Shuts off the flow of fertiliser granules, 2 to 6 mm, from a drone's hopper to its spreading disc.
- Datum: where the gate's level swing axis, y, crosses the spout's upright centre line.
- Spout: rubber, 32 mm inside and 36 outside. Its lower end lies on a sphere of 27.5 mm radius about the datum.
- Drive: an 8 mm shaft comes in from -y and ends at y = -22. From y = -32 on it has a flat, 3 mm off its axis and facing up when the gate is shut, with an M3 thread at y = -27.
- Motion: 90°, from shut to fully open, in a quarter of a second; up to 2 N m if a grain jams.
- Room: a round chamber of 66.6 mm. The gate is put in from above, through a ring of 61.6 mm, before the shaft.
- Salty, abrasive dust.
- 150 a year.

Since the spout ends on a sphere, the gate is a piece of a bowl about the same centre. Its inside radius is 28 mm, so the gap stays 0.5 mm at every angle and no guide can fill with salt.

The bowl reaches 44° to each side. The spout's outer edge needs asin(18/27.5) = 41°, which leaves 3° of overlap. After a 90° swing the bowl's edge stands at 46°, clear of the whole mouth.

It hangs on one side only, from a 14 mm square boss with a flatted bore; an M3 screw through the flat holds it. The far side is cut off at y = 20, just past the spout. That lets the gate be shifted sideways to pass the ring, and then moved back to meet its shaft.

ASA, 2.5 mm thick, resists the salt, and printing needs no mould. Whether its flatted bore stands 2 N m is to be tested.

The model, in build123d:

```python
"""Gate. A sector of a bowl that swings about y under the spout, and uncovers it from one side."""

from build123d import *

CLEAR = {3: 3.4, 4: 4.5, 5: 5.5}
GATE_R = 28
GATE_T = 2.5
GATE_HALF = 44
GATE_TAIL = 20
GATE_BOSS, GATE_BOSS_Y, GATE_FLAT, GATE_SCREW_Y = 14, (-32, -22), 3, -27
GATE_SHAFT_D = 8


def rod(d, start, end):
    """A cylinder between two points."""
    way = Vector(end) - Vector(start)
    return Solid.make_cylinder(d / 2, way.length, Plane(start, z_dir=way))


outer, (back, front) = GATE_R + GATE_T, GATE_BOSS_Y
with BuildPart() as gate:
    with BuildSketch(Plane.YZ.rotated((0, -GATE_HALF, 0))):
        Circle(GATE_R)
        with Locations((front, 0)):
            Rectangle(2 * outer, 2 * outer, align=(Align.MIN, Align.CENTER), mode=Mode.INTERSECT)
        hollow = faces()[0]
        Circle(outer)
        add(hollow, mode=Mode.SUBTRACT)
        with Locations((GATE_TAIL, -GATE_SHAFT_D / 2)):
            Rectangle(2 * outer, outer, align=(Align.MAX, Align.MAX), mode=Mode.INTERSECT)
        fillet(vertices().group_by(Axis.X)[-1], 0.8)
    revolve(axis=Axis.Y, revolution_arc=2 * GATE_HALF)
    with BuildSketch(Plane.XZ.offset(-front)):
        RectangleRounded(GATE_BOSS, GATE_BOSS, 3.5)
    extrude(amount=front - back)
    with BuildSketch(Plane.XZ.offset(-front)):
        Circle(GATE_SHAFT_D / 2 + 0.1)
        with Locations((0, GATE_FLAT + 0.1)):
            Rectangle(GATE_SHAFT_D, GATE_SHAFT_D, align=(Align.CENTER, Align.MIN), mode=Mode.SUBTRACT)
    extrude(amount=front - back, mode=Mode.SUBTRACT)
    add(rod(CLEAR[3], (0, GATE_SCREW_Y, 0), (0, GATE_SCREW_Y, GATE_BOSS)), mode=Mode.SUBTRACT)

result = gate.part
```
